- Front end of a toy car's tube cage: it carries the bonnet's front edge and takes knocks. One a car, 100,000 a year.
- Datum, mm: x from the car's middle, y forward from mid-wheelbase, z up from the floor.
- Two side frames end at y 89.6 in 4.1 tubes, centred at x ±44, z 114.2 and x ±43, z 90.5. Between each pair is a flat glue face on the inboard side, reaching 6.5 back.
- The bonnet falls 11 degrees forward from y 91, z 116.5 (its underside). Two 2 x 5 screws, square to that slope, sit at x ±21, 22.3 down it.
- The front wheels reach y 138.7 and should meet a wall first. When the axle rolls they come in to x 48.
- The axle below rises to z 79.
- Seasonal colours; no sharp edges.

The nose tapers from the side frames to a small hoop at y 134. That is almost 5 mm behind the front of the wheels, so in a straight crash the tyres hit first. Its outermost tubes reach x 46.2, clear of the rolling wheels.

It is one ABS moulding, coloured in the resin. Its tubes run in all directions, so no square pull frees them. Pulled forward, 65 degrees from upright, few tubes hide one another. Where two still would, a gusset fills the corner, which also stiffens it.

The bonnet's screw holes lean away from that pull. Cavity and core each form half of a hole and shut on each other, which saves two slides. A 2.2 mm ledge with deeper bosses carries the bonnet's front edge.

End-to-end glue on 4 mm tubes would snap off. A flange on each side therefore reaches back 6.5 mm over the glue face, 15 to 18 mm high, and puts about 100 mm² in shear.

The part in FreeCAD (millimetres):

```python
"""Nose frame."""

import math
import FreeCAD as App
import Part
from FreeCAD import Vector

DRAFT = 1.0
SMALL_PILOT = 1.6
TUBE = 4.2
BRACE = 3.7
KNOT = 4.45
NOSE_JOINT, NOSE_TILT, NOSE_LAP_T = 89.6, 65.0, 1.8      # the nose leaves its mould forward, leaning this far from upright
NODES = {"wing end": (44, 83, 114.2), "sill end": (43, 83, 90.5)}
NOSE_NODES = {"knee": (44, 92, 114.2), "chin": (43, 92, 90.5), "brow": (23.5, 117, 109.2), "cheek": (17.8, 124, 103.5), "jaw": (22.6, 118, 92.6),
              "jaw mid": (33, 105, 91.5), "bar": (21, 120, 96.2), "hoop side": (14.3, 129.3, 108.8), "hoop top": (10, 131.8, 110.7)}
NOSE_TUBES = [("chin", "knee", "brow", "cheek"), ("chin joint", "chin", "jaw mid", "jaw", "bar", "cheek", "hoop side", "hoop top"), ("knee joint", "knee", "jaw mid")]
NOSE_SIZES = {("jaw mid", "knee"): BRACE, ("bar", "bar middle"): TUBE - 0.2, ("chin", "chin joint"): TUBE - 0.1, ("knee", "knee joint"): TUBE - 0.1}
NOSE_GUSSETS = [("knee", "brow", "jaw mid"), ("knee", "jaw mid", "chin"), ("jaw mid", "knee", "chin"), ("chin", "jaw mid", "knee"), ("cheek", "hoop side", "brow"),
                ("bar", "cheek", "bar middle"), ("jaw", "bar", "jaw mid"), ("chin", "knee", "chin joint")]      # corner, the tube in front, the tube behind
BONNET_Z = 116.5
BONNET_KNEE = (42.6, 91)
BONNET_SLOPE = 11.0
BONNET_FRONT_SCREW = (21, 22.3)


def sin(degrees):
    return math.sin(math.radians(degrees))


def cos(degrees):
    return math.cos(math.radians(degrees))


def tan(degrees):
    return math.tan(math.radians(degrees))


def polygon(points):
    """A closed wire through points."""
    points = [Vector(*p) for p in points]
    return Part.makePolygon(points + points[:1])


def outline(corners, z):
    """A closed wire at z through square corners (x, y, radius)."""
    points = [Vector(x, y, z) for x, y, _ in corners]
    arcs = []
    for i, p in enumerate(points):
        r = corners[i][2]
        u = (points[i - 1] - p).normalize()
        v = (points[(i + 1) % len(points)] - p).normalize()
        arcs.append((p + u * r, p + (u + v) * (r * (1 - cos(45))), p + v * r))
    edges = []
    for i, arc in enumerate(arcs):
        edges.append(Part.Arc(*arc).toShape())
        edges.append(Part.LineSegment(arc[2], arcs[(i + 1) % len(arcs)][0]).toShape())
    return Part.Wire(edges)


def both_sides(corners):
    """The right half of an outline, closed by its mirror image."""
    return [*corners, *((-c[0], *c[1:]) for c in reversed(corners))]


def block(profile, x0, x1, waist=0.0, draft=DRAFT):
    """A side profile (y, z) from x0 to x1; both ends lean in above and below the waist."""
    reach = max(abs(c[1] - waist) for c in profile) + 1
    lean = reach * tan(draft)
    ends = [(x0, waist), (x0 + lean, waist - reach), (x1 - lean, waist - reach), (x1, waist), (x1 - lean, waist + reach), (x0 + lean, waist + reach)]
    side = Part.Face(polygon([(x0 - 1, y, z) for y, z in profile])).extrude(Vector(x1 - x0 + 2, 0, 0))
    front = Part.Face(polygon([(x, -200, z) for x, z in ends])).extrude(Vector(0, 400, 0))
    return side.common(front).Solids[0]


def rod(a, b, d):
    """A cylinder from a to b."""
    a, b = Vector(a), Vector(b)
    return Part.makeCylinder(d / 2, (b - a).Length, a, b - a)


def ball(at, d):
    sphere = Part.makeSphere(d / 2)
    sphere.Placement = App.Placement(at, App.Rotation(Vector(1, 0, 0), 20) * App.Rotation(Vector(0, 1, 0), 35))
    return sphere


def across(point, x):
    """The same point at another x."""
    return Vector(x, point[1], point[2])


def flipped(point, side):
    return across(point, side * point[0])


def shut_off(pin, d, middle, slant):
    """A hole along z that a mould makes without a slide, when its pull leans by slant toward -y. The cavity's half of the pin opens the hole
    toward -y above middle, the core's half toward +y below it; the two shut on each other at 5 degrees."""
    box = pin.BoundBox
    above = Part.makeBox(40, 40, 20, Vector(-20, -20, 0))
    above.Placement = App.Placement(Vector(0, 0, middle), App.Rotation(Vector(1, 0, 0), slant + 5 - 90))

    def slot(way):
        corners = both_sides([(d / 2 + 0.02, way * 0.3), (d / 2 + 0.25, way * 10)])
        return Part.Face(polygon([(x, y, box.ZMin) for x, y in corners])).extrude(Vector(0, 0, box.ZLength))

    return [pin.fuse(slot(-1)).common(above), pin.fuse(slot(1)).cut(above)]


BONNET = App.Placement(Vector(0, BONNET_KNEE[1], BONNET_Z), App.Rotation(Vector(1, 0, 0), -BONNET_SLOPE))      # the underside of the bonnet's slope


def nose_joints():
    return [Vector(NODES[n][0], NOSE_JOINT, NODES[n][2]) for n in ("wing end", "sill end")]


def nose_lap():
    """The face on which nose and side frame are glued: x forward from the joint, y up from the sill, z outward. The cage is split there"""
    top, foot = nose_joints()
    forward, up = Vector(0, 1, 0), top - foot
    return App.Placement(foot, App.Rotation(forward, up, forward.cross(up), "XYZ")), up.Length, NODES["sill end"][1] - NOSE_JOINT


def nose_holes():
    """Pilots of the bonnet's screws, formed by shut-offs"""
    x, y = BONNET_FRONT_SCREW
    halves = shut_off(rod((0, 0, 0.5), (0, 0, -5.4), SMALL_PILOT), SMALL_PILOT, -2.4, NOSE_TILT - BONNET_SLOPE)
    places = [BONNET * App.Placement(Vector(s * x, y, 0), App.Rotation(Vector(0, 0, 1), 180)) for s in (1, -1)]
    return [half.transformed(place.toMatrix()) for place in places for half in halves]


def nose_flange(side):
    """It reaches back from the nose's upright and lies inside the side frame's plate. Its top edge falls with the mould's pull."""
    lap, high, back = nose_lap()
    root, low, top = 1.6, KNOT / 2 + 0.1, high - KNOT / 2 - 0.2

    def section(x, y, thick):
        corners = [(x, low, 0), (x, y, 0), (x, y, -thick), (x, low, -thick)]
        return polygon([flipped(lap.multVec(Vector(*c)), side) for c in corners])

    return Part.makeLoft([section(root, top, NOSE_LAP_T), section(back, top - (root - back) * tan(92 - NOSE_TILT), NOSE_LAP_T - 0.55)], True, True)


def ledge():
    """The ledge under the bonnet's front edge"""
    x, y = BONNET_FRONT_SCREW

    def section(z):
        inset = -z * tan(3)
        return outline(both_sides([(x + 2.4 - inset, y - 2.4 + inset, 1.5 - inset), (x + 2.4 - inset, y + 5.2 - inset, 1 - inset)]), z)

    return Part.makeLoft([section(0), section(-2.2)], True, True)


def gusset(node, upper, lower, pull):
    """Fills the corner between two tubes where one would hide the other from the mould"""
    def shadow(end, d, way):
        along = (end - node).normalize()
        side, reach = along.cross(pull).normalize(), min((end - node).Length, 14)

        def plate(half, away):
            return polygon([node + along * t + side * (s * half) + pull * away for t, s in ((0, -1), (reach, -1), (reach, 1), (0, 1))])

        return Part.makeLoft([plate(d / 2 + 0.02, 0), plate(d / 2 + 0.12, 10 * way)], True, True)

    return shadow(*upper, -1).common(shadow(*lower, 1))


def gusset_edge(node, upper, lower, pull):
    """Rounds a gusset that would end in a knife edge."""
    rises = [(end - node) * (1 / (end - node).cross(pull).Length) for end, _ in (upper, lower)]
    a, b = [rise - pull * rise.dot(pull) for rise in rises]
    tip = (a * lower[1] + b * upper[1]) * (0.97 / 2 / a.cross(b).Length)
    start, end = [node + tip + pull * (rise.dot(pull) * tip.dot(along)) for rise, along in zip(rises, (a, b))]
    return rod(start, end, 1.7)


def size(*ends):
    return NOSE_SIZES.get(tuple(sorted(ends)), TUBE)


pull = Vector(0, sin(NOSE_TILT), cos(NOSE_TILT))
right = {**NOSE_NODES, "knee joint": nose_joints()[0], "chin joint": nose_joints()[1], "bar middle": across(NOSE_NODES["bar"], 0)}

parts = [rod(flipped(NOSE_NODES[n], -1), NOSE_NODES[n], d) for n, d in (("brow", TUBE + 0.1), ("bar", size("bar", "bar middle")), ("hoop top", TUBE + 0.1))]
for s in (1, -1):
    nodes = {n: flipped(p, s) for n, p in right.items()}
    parts += [ball(nodes[n], KNOT) for n in NOSE_NODES]
    parts += [rod(nodes[a], nodes[b], size(a, b)) for path in NOSE_TUBES for a, b in zip(path, path[1:])]
    for n, front, behind in NOSE_GUSSETS:
        parts += gusset(nodes[n], (nodes[front], size(n, front)), (nodes[behind], size(n, behind)), pull).Solids
    parts += [gusset_edge(nodes["knee"], (nodes["jaw mid"], BRACE), (nodes["chin"], TUBE), pull), nose_flange(s)]
nose = parts.pop().multiFuse(parts)

x, y = BONNET_FRONT_SCREW
nose = nose.fuse(ledge().transformed(BONNET.toMatrix()))
blocks = [block([(y - 2.3, -1), (y - 2.1, -4.8), (y + 4.4, -4.8), (y + 5.6, -3.9), (y + 5.2, -1)], s * x - 2.2, s * x + 2.2, -1) for s in (1, -1)]
nose = nose.multiFuse([b.transformed(BONNET.toMatrix()) for b in blocks])
nose = nose.cut(nose_holes())

result = nose.removeSplitter()
Part.show(result)
```
